A toy dinosaur wags its tail 15° each way about an upright axis inside its rump, and this is the tail's right half, 100,000 a year. Taking as datum the point on that axis 73 mm above the floor, in the seam plane, the left half's 5.2 mm bosses reach 2.9 mm past the seam: two for 2.6 mm screws at 22 mm back and 6 up and at 95 back and 12.5 up, two plain dowels at 22 back and 10 down and at 56 back and 9 down; the first of each pass through a 3 mm yoke plate centred on the seam, a crest with a 1.4 mm flange, 11.4 mm wide, is caught along the top from 19 to 79 mm back, and three studs of 12, 10 and 8 mm with 3 mm stems sit on the flank. The rump's rim stands about 24 mm to the side at 12 mm back, no gap there may reach 5 mm, and a child may lift the 515 g toy by the tail.

Fingers decide the root. I make it part of a ball of about 24 mm radius centred on the pivot, so the gap to the rump's rim at that height stays at about 3 to 4.5 mm through the wag.

The rest is an ABS shell with a 1.8 mm wall, moulded with its parting on the seam. The hollow runs on to 2.3 mm from the end of the tip, and round its edge there the wall thins to about 1.5 mm. If it ended 6 mm sooner, the last 8 mm or so would be solid and up to about 5 mm thick, which would leave a sink mark and slow the moulding. Two screw wells and two dowel sockets take the left half's bosses. The screws' sockets have only 0.05 mm of play, so the seam lines up before the screws pull it shut. The front tubes stop 1.7 mm from the seam, just clear of the yoke's plate. Boss and dowel there are 16 mm apart and keep the yoke from turning when the toy hangs by its tail.

Two ribs are notched for the crest's flange, which is then held without glue. The flank has recessed seats for the studs and three shallow lines, 0.35 mm deep, that suggest segments.

The model, in build123d:

```python
"""Right tail. x runs back from the toy's beak, y up from the floor and z from the seam to the toy's left; the datum on the tail's axis is at (224, 73, 0).
It is drawn as a left half, and mirrored at the end."""

import math
from functools import cache
from build123d import *

WALL = 1.8
DRAFT = 1.5
BOSS_DRAFT = 0.6
SHUT_OFF = 3  # lean of the edges on which the halves of a mould shut
TRUNK = [
    (79.7, -6, 122.3, -6, 21.3, 2, 2, 0.5),
    (79.5, 7, 122.5, 7, 21.5, 2, 2, 0.5),
    (79.3, 20, 122.7, 18, 21.7, 2, 2, 0.5),
    (78.7, 33, 123.2, 28, 22.3, 2, 2, 0.5),
    (75, 48, 125.5, 35, 26, 2, 2.1, 0.5),
    (69, 64, 129.5, 38.8, 30.5, 2.1, 2.4, 0.5),
    (69.6, 85.4, 134.5, 40.4, 34, 2.25, 2.7, 0.5),
    (82, 108, 140, 41, 36.5, 2.3, 3, 0.51),
    (101, 124, 146, 41, 38, 2.3, 3.2, 0.52),
    (125, 132, 153, 41, 39, 2.5, 3.2, 0.53),
    (150, 135, 163, 41, 39, 2.6, 3.2, 0.54),
    (175, 134, 177, 41, 39, 2.6, 3.2, 0.54),
    (199, 126, 194, 41.3, 37, 2.5, 3.2, 0.53),
    (220, 113, 212, 43, 32.5, 2.4, 2.9, 0.52),
    (236, 101, 227, 46, 27.4, 2.3, 2.5, 0.5),
    (249, 92.6, 240, 49, 23.4, 2.3, 2.3, 0.5),
]
TAIL_TEETH = [(251, 97.5, 5.5, 11, 0), (260, 95.3, 5, 11, 0), (269, 93.6, 4.5, 11, 0), (278, 92.4, 3.8, 11, -2), (286.5, 91.6, 3, 10, -4), (294.5, 91.6, 2.4, 10, -6)]
TAIL_CREST = dict(teeth=TAIL_TEETH, flutes=0, half=3.1, slot=4.4, span=(244.4, 301.4), sunk=4.2, ribs=(257, 288), ledge=6.5)
CREST_LIP, CREST_FLANGE = 1.3, 1.4
CAP_STEM = 3
TAIL = [
    (231, 92.5, 226, 52.5, 15.6, 2.2, 2.2, 0.5),
    (246, 92.3, 242, 50.5, 19, 2.2, 2.2, 0.5),
    (263, 89.8, 262, 52, 18.6, 2.2, 2.2, 0.52),
    (283, 88.4, 286, 57.5, 15.3, 2.2, 2.1, 0.54),
    (302, 90, 308, 66.5, 11.8, 2.1, 2, 0.54),
    (318, 93.3, 325, 77.5, 8.4, 2, 2, 0.52),
    (330, 97, 335.5, 87, 5.4, 2, 2, 0.5),
    (336.5, 98, 339.8, 92.5, 3.2, 2, 2, 0.5),
    (339.6, 97.4, 340.6, 95.7, 1, 2, 2, 0.5),
]
TAIL_ROOT = [((233.5, 96), (228.7, 58)), ((228.3, 55.5), (234.8, 50))]  # the cuts that end it inside the rump
TAIL_BALL = (73, 23.8)  # height (y) and radius of the root, which keeps the gap to the rump's rim too narrow for a finger
STUDS = [(262, 73, 18.7, 12), (283, 75, 15.4, 10), (301, 79, 12.3, 8)]  # x, y, z of the seat before mirroring, diameter
TAIL_LINES = [[(272, 96), (274, 75), (268, 48)], [(291, 96), (294, 78), (291, 54)], [(308, 98), (311, 82), (311, 62)]]
TAIL_SCREWS = [(246, 79, 18.4), (319, 85.5, 8.5)]
TAIL_PINS, TAIL_MEET = [(246, 63), (280, 64)], 2.9  # dowels; they and the screws' bosses reach this far past the seam, into sockets
TAIL_Y = 224
SCREW = (2.6, 2.05, 2.9, 5.5, 5.2)
FLOOR = 1.6  # under a screw's head


def refined(points, closed=False):
    """The points of a curve, with one more between each two: on the cubic through its neighbours, eased where they are unevenly spaced."""
    count, out = len(points), []
    near = lambda k: points[k % count] if closed or 0 <= k < count else points[0] * 2 - points[1] if k < 0 else points[-1] * 2 - points[-2]
    for k in range(count - (not closed)):
        a, b, c, d = (near(k + i) for i in (-1, 0, 1, 2))
        ab, bc, cd = (max((q - p).length, 0.01) for p, q in ((a, b), (b, c), (c, d)))
        leave, arrive = ((b - a) * (bc / ab) + (c - b) * (ab / bc)) / (ab + bc), ((c - b) * (cd / bc) + (d - c) * (bc / cd)) / (bc + cd)
        out += [b, (b + c) / 2 + (leave - arrive) * (bc / 8)]
    return out if closed else out + points[-1:]


def skin(sections, inset=0.0, closed=False):
    """A smooth solid through sections of points, its surface moved in by inset. An open section is shut by a straight line."""
    sections = [list(row) for row in zip(*(refined(list(line)) for line in zip(*sections)))]
    count, wires = len(sections[0]), []
    steps = [math.sqrt(sum((row[(j + 1) % count] - row[j]).length for row in sections)) for j in range(count - (not closed))]
    knots = [sum(steps[:j]) for j in range(len(steps) + 1)]
    for i, row in enumerate(sections):
        before, after = sections[max(i - 1, 0)], sections[min(i + 1, len(sections) - 1)]
        middle = sum(row, Vector()) / count
        axis = sum(((a - middle).cross(b - middle) for a, b in zip(row, row[1:] + row[:1])), Vector()).normalized()
        points = []
        for j, point in enumerate(row):
            if closed or 0 < j < count - 1:
                a, b = point - row[j - 1], row[(j + 1) % count] - point
                inward = axis.cross(a * (b.length / a.length) + b * (a.length / b.length)).normalized()
            else:
                inward = (row[count - 1 - j] - point).normalized()
            along = after[j] - before[j]
            points.append(point + inward * inset * min(math.hypot(1, along.dot(inward) / along.dot(axis)), 2.5))
        if closed:
            way = (points[1] - points[-1]) / (steps[0] + steps[-1])
            wires.append(Wire([Edge.make_spline(points + points[:1], [way, way], parameters=knots, scale=False)]))
        else:
            wires.append(Wire([Edge.make_spline(points, parameters=knots), Edge.make_line(points[-1], points[0])]))
    return Solid.make_loft(wires)


def arch_points(ay, az, by, bz, width, n_outer, n_inner, widest):
    """Half a section in the side frame, from the inner seam point over the flank to the outer one; it starts 1 beyond the seam, with draft."""
    a, b, points = Vector(ay, az), Vector(by, bz), []
    middle, sunk = b + (a - b) * widest, min(1, width / 8)
    for end, power, turns in ((b, n_inner, range(0, 7)), (a, n_outer, range(7, -1, -1))):
        for k in turns:
            c, s = math.cos(k * math.pi / 14), math.sin(k * math.pi / 14)
            reach = (c**power + s**power) ** (-1 / power)
            lean = 1 - math.tan(math.radians(DRAFT)) * s * reach
            points.append(middle + (end - middle) * c * reach * lean + Vector(0, 0, (width + sunk) * s * reach - sunk))
    return points


def winding(points):
    return math.copysign(1, sum(a[0] * b[1] - a[1] * b[0] for a, b in zip(points, points[1:] + points[:1])))


def inset_points(points, by):
    """The corners of a polygon whose sides are moved in."""
    turn = winding(points)
    corners, out = [Vector(*p[:2]) for p in points], []
    for a, b, c in zip(corners[-1:] + corners, corners, corners[1:] + corners[:1]):
        m, n = (Vector(0, 0, turn).cross(d.normalized()) for d in (b - a, c - b))
        out.append(tuple(b + (m + n) * (by / (1 + m.dot(n))))[:2])
    return out


def outline(points, radius=0.0, inset=0.0):
    """A polygon with round corners, facing up; a radius (one for all, or a list) is less where the sides are too short for it."""
    way = int(winding(points))
    corners, radii = [Vector(*p) for p in inset_points(points, inset)][::way], radius[::way] if isinstance(radius, list) else [radius] * len(points)
    if not radius:
        return Face(Wire.make_polygon(corners))
    arcs = []
    for a, b, c, r in zip(corners[-1:] + corners, corners, corners[1:] + corners[:1], radii):
        u, v = (a - b).normalized(), (c - b).normalized()
        run = min(r / math.tan(math.radians(u.get_angle(v)) / 2), 0.46 * (a - b).length, 0.46 * (c - b).length)
        arcs.append(Edge.make_tangent_arc(b + u * run, -u, b + v * run))
    return Face(Wire([e for a, b in zip(arcs, arcs[1:] + arcs[:1]) for e in (a, Edge.make_line(a @ 1, b @ 0))]))


def prism(face, z0, z1):
    """A face of the xy plane drawn straight from z0 to z1."""
    return Solid.extrude(face.moved(Location((0, 0, z0))), (0, 0, z1 - z0))


def pad(face, z0, z1, draft=DRAFT, edge=0.0):
    """A face of the xy plane drawn from z0 to z1, narrowing by its draft, with a radius round its far edge."""
    solid = Solid.extrude_taper(face, (0, 0, abs(z1 - z0)), draft)
    if edge:
        solid = solid.fillet(edge, solid.faces().sort_by(Axis.Z)[-1].edges())
    return (solid if z1 > z0 else solid.mirror(Plane.XY)).moved(Location((0, 0, z0)))


def oblong(x0, x1, y0, y1, radius=0.0):
    return outline([(x0, y0), (x1, y0), (x1, y1), (x0, y1)], radius)


def peg(at, d, z0, z1, draft=BOSS_DRAFT):
    """A round post or hole that is d across at z0 and narrows toward z1; with a negative draft it widens."""
    place, height = Plane((*tuple(at)[:2], z0), x_dir=(0.6, 0.8, 0), z_dir=(0, 0, z1 - z0)), abs(z1 - z0)
    if not draft:
        return Solid.make_cylinder(d / 2, height, place)
    return Solid.make_cone(d / 2, d / 2 - height * math.tan(math.radians(draft)), height, place)


def beyond(point, way, size=400):
    """All that lies on one side of a plane."""
    place = Plane(point, z_dir=way)
    return Solid.make_box(2 * size, 2 * size, size, Plane(place.from_local_coords((-size, -size, 0)), place.x_dir, place.z_dir))


def above(z):
    return beyond((0, 0, z), (0, 0, 1))


def below(z):
    return beyond((0, 0, z), (0, 0, -1))


def ball(centre, radius):
    """A sphere whose seam lies underneath."""
    return Solid.make_sphere(radius, Plane(centre, x_dir=(0, 0, -1), z_dir=(0, 1, 0)))


def well(at, meet, top, screw=SCREW):
    """The sunk tube in which a screw's head lies; a rim takes the tip of the other half's boss."""
    return peg(at, screw[3] + 2.4, meet - 1.2, top, -BOSS_DRAFT)


def well_bore(at, meet, top, screw=SCREW, play=0.3):
    return [peg(at, screw[3], meet + FLOOR, top, -BOSS_DRAFT), peg(at, screw[2], meet, meet + FLOOR, 0), peg(at, screw[4] + play, meet, meet - 1.3, -5)]


def inside(features, form):
    """Bosses and ribs, cut off where they run into the wall; form is the wall's middle."""
    outside = above(-0.5).cut(form)
    return [piece for feature in features for piece in feature.cut(outside).solids()]


@cache
def tail_loft(inset=0.0):
    return skin([arch_points(*row) for row in (TAIL if inset < 0.5 else TAIL[:-1])], inset)  # the hollow ends one section, 2.3, short of the tip


@cache
def tail_form(inset=0.0):
    return tail_loft(inset).fuse(ball((TAIL_Y, TAIL_BALL[0], -0.6), TAIL_BALL[1] + 0.6 - inset))


def ridge(rows, span, top, bottom):
    """The band in side view between two depths under the line of a back."""
    line = Edge.make_spline([row[:2] for row in rows])
    spots = [(line @ (k / 400), (line % (k / 400)).X) for k in range(160 * (rows is TRUNK), 401)]
    upper, lower = [], []
    for k in range(11):
        x = span[0] + (span[1] - span[0]) * k / 10
        (a, slope), (b, _) = min(zip(spots, spots[1:]), key=lambda two: abs(two[0][0].X - x))
        for points, depth in ((upper, top), (lower, bottom)):
            points.append(a + (b - a) * ((x - a.X) / (b.X - a.X)) - Vector(0, depth / slope))
    return Face(Wire([Edge.make_spline(lower), Edge.make_line(lower[-1], upper[-1]), Edge.make_spline(upper[::-1]), Edge.make_line(upper[0], lower[0])]))


def crest_slot(rows, crest):
    """Above the back it narrows like a roof, where the halves of the mould shut."""
    first, last = crest["span"]
    ends = [ridge(rows, (first - 4, last + 4), z * math.tan(math.radians(SHUT_OFF + 1)) - 4, 5.5).outer_wire().moved(Pos(0, 0, z)) for z in (-2, crest["slot"])]
    return Solid.make_loft(ends, ruled=True) & pad(oblong(first - 0.26, last + 0.26, 60, 160), -3, 12, SHUT_OFF)


def crest_seat(rows, crest):
    """What the ribs leave free for a crest's teeth and flange."""
    first, last = crest["span"]
    return [prism(ridge(rows, (first + 2, last - 2), -3, crest["sunk"]), -2, crest["slot"] - 0.1),
            prism(ridge(rows, (first - 1.6, last + 1.6), crest["sunk"] - 0.15, crest["sunk"] + CREST_FLANGE + 0.15), -2, crest["slot"] + CREST_LIP + 0.2)]


def end_cut(a, b, reach=30):
    """All that lies to the right of the line from a to b on the seam; its face leans for draft."""
    along = (Vector(*b) - Vector(*a)).normalized()
    a, b = Vector(*a) - along * (reach - 30), Vector(*b) + along * (reach - 30)
    corners = [tuple(p)[:2] for p in (a, b, *(q + Vector(along.Y, -along.X) * reach for q in (b, a)))]
    return pad(outline(corners, 0, -45 * math.tan(math.radians(SHUT_OFF))), 45, -2, SHUT_OFF)


def fin(x0, x1, y0, y1, tip, root=45):
    """A rib that has these sizes at its tip and thickens toward its root."""
    grown = abs(root - tip) * math.tan(math.radians(BOSS_DRAFT))
    return pad(oblong(x0 - grown, x1 + grown, y0 - grown, y1 + grown), root, tip, BOSS_DRAFT)


def cap_seat(at, face, d, depth=5):
    """The recess and hole in which a black cap is cemented, with room for its gate's mark."""
    return [peg(at, d + 0.9, face - 0.5, face + 6, -3), peg(at, CAP_STEM, face - depth, face, 0)]


def tail_ends():
    return [end_cut(*line, reach=45) for line in TAIL_ROOT]


def tail_half(extras):
    lines = [prism(outline([*((x - 0.5, y) for x, y in line), *((x + 0.5, y) for x, y in line[::-1])]), -2, 30).cut(tail_loft(0.35)) for line in TAIL_LINES]
    ribs = [fin(x - 0.6, x + 0.6, 81, 100, 2.5, 25) for x in TAIL_CREST["ribs"]]
    seats = [peg(at, d + 2.6, x - 2.8, 25, -1) for *at, x, d in STUDS]
    with BuildPart() as half:
        add(tail_form())
        add(lines, mode=Mode.SUBTRACT)
        add([below(0), *tail_ends(), crest_slot(TAIL, TAIL_CREST)], mode=Mode.SUBTRACT)
        add(tail_form(WALL), mode=Mode.SUBTRACT)
        add(inside(ribs + seats + extras, tail_form(WALL / 2)))
        add(crest_seat(TAIL, TAIL_CREST), mode=Mode.SUBTRACT)
        add([cut for *at, x, d in STUDS for cut in cap_seat(at, x - 0.5, d)], mode=Mode.SUBTRACT)
    return half.part


with BuildPart() as half:
    add(tail_half([*(well(at, TAIL_MEET, 25) for at in TAIL_SCREWS), *(peg(at, SCREW[4] + 2.4, TAIL_MEET - 1.2, 25, -BOSS_DRAFT) for at in TAIL_PINS)]))
    add([cut for at in TAIL_SCREWS for cut in well_bore(at, TAIL_MEET, 25, play=0.05)], mode=Mode.SUBTRACT)
    add(inside([peg(at, SCREW[4] + 0.2, 1, 25) for at in TAIL_PINS], tail_form(WALL)), mode=Mode.SUBTRACT)
    mirror(about=Plane.XY, mode=Mode.REPLACE)

result = half.part
```
